Under the end of a robot's outer arm a nut turns and hangs out of a round boss; this piece keeps fingers and dust from it. From the boss's underside, 75 mm across, the nut reaches 25 mm down at 36 mm across and carries a 4 mm rubber buffer of the same diameter; a collar 40 mm across, fixed on the shaft below, must be able to strike the buffer, and the cover goes on from below after that collar. M3 holes are tapped in the boss on a 64 mm circle at 30°, 150° and 270°; the piece bears no load, is in full view, and is needed 1,000 times a year.

The collar decides the bore. The cover passes over it in assembly, so the neck is 41.8 mm inside, 0.9 mm clear of the collar and 2.9 mm clear of the turning nut.

The height is 28 mm. The buffer ends at 29 mm, so it stands 1 mm proud and the collar strikes rubber, not the cover.

A moulded ABS shell with 1.6 mm walls suits the yearly number and comes out coloured. Its flange, 74.6 mm across and 6 mm high, lies just inside the boss's edge. A 12 mm radius leads from flange to the 45 mm neck. All walls are drafted along the axis, so a plain two-part mould is enough.

Three solid bosses, about 9.5 mm across, carry the screws. These are M3 x 10 with button heads. Each head, 1.65 mm high, sits on 3.5 mm of plastic in a 6.5 mm counterbore and lies 0.85 mm below the flange's face; a cap head, 3 mm high, would stand 0.5 mm proud.

The model, in FreeCAD:

```python
"""Spline nut cover."""

import math

import FreeCAD as App
import Part
from FreeCAD import Vector

CLEAR = {2: 2.4, 3: 3.4, 4: 4.5, 5: 5.5, 6: 6.6, 8: 9}  # clearance holes
SINK = {3: 6.5, 4: 8, 5: 10, 6: 11, 8: 14}  # counterbores
SNOUT_D = 75
NUT_COVER_H, NUT_COVER_FLANGE, NUT_COVER_NECK, NUT_COVER_BLEND, NUT_COVER_WALL = 28, 6, 45, 12, 1.6  # the collar passes through the neck
NUT_COVER_PCD, NUT_COVER_ANGLES, NUT_COVER_SEAT = 64, (30, 150, 270), 3.5

Z = Vector(0, 0, 1)


def circle_of(shape, pcd, angles):
    """Copies of a shape on a bolt circle."""
    first = shape.translated(Vector(pcd / 2, 0, 0))
    return [first.rotated(Vector(0, 0, 0), Z, a) for a in angles]


def nut_cover_form(wall):
    """The lower nut cover as a solid, or the room inside it. It hangs from z = 0."""
    rim, neck = SNOUT_D / 2 - 0.2 - wall, NUT_COVER_NECK / 2 - wall
    floor, blend = -NUT_COVER_FLANGE + wall, NUT_COVER_BLEND + wall
    points = [
        Vector(neck + 0.2, 0, floor - blend),
        Vector(neck, 0, -NUT_COVER_H),
        Vector(0, 0, -NUT_COVER_H),
        Vector(0, 0, 0),
        Vector(rim, 0, 0),
        Vector(rim - 0.15, 0, floor),
        Vector(neck + 0.2 + blend, 0, floor),
    ]
    s = blend * math.sqrt(0.5)
    middle = Vector(neck + 0.2 + blend - s, 0, floor - blend + s)
    edges = [Part.LineSegment(a, b).toShape() for a, b in zip(points, points[1:])]
    edges.append(Part.Arc(points[-1], middle, points[0]).toShape())
    profile = Part.Face(Part.Wire(edges))
    form = Part.makeSolid(profile.revolve(Vector(0, 0, 0), Z, 360))
    # the seam runs through a screw post, so the rim between the posts stays whole
    return form.rotated(Vector(0, 0, 0), Z, NUT_COVER_ANGLES[0])


def nut_cover_room():
    post = Part.makeCone(4.9, 4.7, 10, Vector(0, 0, -10))
    room = nut_cover_form(NUT_COVER_WALL)
    for p in circle_of(post, NUT_COVER_PCD, NUT_COVER_ANGLES):
        room = room.cut(p)
    return room


def nut_cover_openings():
    hole = Part.makeCone(CLEAR[3] / 2 + 0.05, CLEAR[3] / 2, NUT_COVER_SEAT, Vector(0, 0, -NUT_COVER_SEAT))
    sink = Part.makeCone(SINK[3] / 2 + 0.15, SINK[3] / 2, 10 - NUT_COVER_SEAT, Vector(0, 0, -10))
    return circle_of(hole.fuse(sink), NUT_COVER_PCD, NUT_COVER_ANGLES)


cover = nut_cover_form(0).cut(nut_cover_room())
for opening in nut_cover_openings():
    cover = cover.cut(opening)

result = cover
Part.show(result)
```
